- Takes about 16 W from the underside of a motor controller to moving air; 500 a year.
- Datum: body centre, y aft, z = 0 on the plate it lies on; mm.
- Hot strips: transistors along x = ±24, y = -30 to 30, facing down, met through pads 6.5 wide. The board ends at y = -32 in front; a tab runs back to y = 90.
- Air: an open bay ahead of the board, to y = -118, with a ceiling at z = 25.
- Holds broaching nuts for screws from below. M3 at (±15.25, ±15.25) and (±21.5, 84): 4.2 hole, 5.6 body 1.5 high. M4 at (±12, ±48): 6.4 hole, 8.7 body 2 high. Shanks are 1.5.
- The board's grommets stand on the M3 nuts.
- Keep clear of 6 mm posts at (±32, ±37), and of the live solder joints under the board: the battery leads' at (±21.3, 64) and the phase wires' at x = ±30.5, y = ±5.5 to ±26.5.
- The camera's cable, 4 mm wide, runs forward through the bay along x = 0, at z = 14 falling to 7.

The heat arises where there is little air, so the part is a long base with its fins at the front. All fins run fore and aft, which suits an extruded section in 6063; milling gaps this deep and narrow from solid would be slow. Behind y = -55 the fins are milled off.

Eight fins, 18 mm high and 57 mm long, give 8 × 2 × 18 × 57 = 164 cm². Their tops stand at 21 mm, 4 mm below the ceiling.

The base is 3 mm thick, 55 mm wide under the transistors and 42 mm wide at the fins. If all 16 W went forward, the 23 mm from board to fins would cost 16 × 0.023 / (200 × 126 × 10⁻⁶) = 15 K, and a little more past the nut pockets.

Each nut sits in a pocket that leaves 1.5 mm of floor, the length of its shank. The M3 nuts then finish flush, as seats for the grommets. The base narrows before it reaches the posts, and again to 22 mm between the battery leads' joints. The middle gap between the fins is 5.5 mm, which lets the camera's cable through; the others are 3.5 mm.

CAD program (CadQuery, mm):

```python
"""Lower heat sink. Lies on the clamp plate, under the low-side transistors, and leads their heat to fins in the open front bay. It carries the nuts of the stack and of the arms' inner screws."""

import math
import cadquery as cq

ROTORS = {"front left": (1, -1, -1, -6.5), "front right": (-1, -1, 1, -56), "rear right": (-1, 1, -1, 12.5), "rear left": (1, 1, 1, 45)}
CORNERS = [(side, end) for side, end, _, _ in ROTORS.values()]
NUT_HOLE = {3: 4.2, 4: 6.4}
NUT_SHANK = 1.5
STACK_PITCH = 30.5  # the usual square of flight stacks and transmitters
INNER_BOLT = (12, 48)
ESC_L = 64
ESC_TAB_Y = 90
TAB_BOLT = (21.5, 84)
COOLER_T, COOLER_HALF, COOLER_NOSE_HALF, COOLER_FRONT, NUT_POCKET = 3, 27.5, 21, -112, {3: 8, 4: 10}
COOLER_FIN_T, COOLER_FIN_H, COOLER_FIN_XS, COOLER_FIN_END = 1.5, 18, (3.5, 8.5, 13.5, 18.5), -55


def four(*points):
    return [(side * x, end * y) for side, end in CORNERS for x, y in points]


def pair(*points):
    return [(side * x, y) for x, y in points for side in (1, -1)]


STACK_BOLT = (STACK_PITCH / 2, STACK_PITCH / 2)


def symmetric(half, height):
    """A plate through corners (x, y, radius) and their mirror images."""
    points = [(x, y) for x, y, _ in half]
    plate = cq.Workplane("XY").polyline(points + [(-x, y) for x, y in reversed(points)]).close().extrude(height)
    for radius in sorted({r for _, _, r in half if r}):
        corners = [(x, y) for x, y, r in half if r == radius]
        plate = (
            plate.edges("|Z")
            .filter(lambda e: any(math.hypot(abs(e.Center().x) - x, e.Center().y - y) < 0.01 for x, y in corners))
            .fillet(radius)
        )
    return plate


ESC_BOLTS = four(STACK_BOLT) + pair(TAB_BOLT)
COOLER_EDGE = [(COOLER_NOSE_HALF, COOLER_FRONT, 0), (COOLER_NOSE_HALF, -39, 6), (COOLER_HALF, -ESC_L / 2, 3), (COOLER_HALF, ESC_L / 2, 3), (COOLER_NOSE_HALF, 39, 6), (COOLER_NOSE_HALF, 54, 3),
               (11, 58, 6), (11, 73, 6), (COOLER_HALF, 78, 3), (COOLER_HALF, ESC_TAB_Y, 0)]
COOLER_FINS = [x for x, _ in pair(*[(x, 0) for x in COOLER_FIN_XS])]
COOLER_NUTS = {3: ESC_BOLTS, 4: four(INNER_BOLT)}

top = cq.Workplane("XY", origin=(0, 0, COOLER_T))
fins = (
    cq.Workplane("XY", origin=(0, 0, COOLER_T))
    .pushPoints([(x, (COOLER_FRONT + COOLER_FIN_END) / 2) for x in COOLER_FINS])
    .rect(COOLER_FIN_T, COOLER_FIN_END - COOLER_FRONT)
    .extrude(COOLER_FIN_H)
)
sink = symmetric(COOLER_EDGE, COOLER_T).union(fins)
for d, places in COOLER_NUTS.items():
    sink = sink.copyWorkplane(top).pushPoints(places).cboreHole(NUT_HOLE[d], NUT_POCKET[d], COOLER_T - NUT_SHANK)

result = sink
```
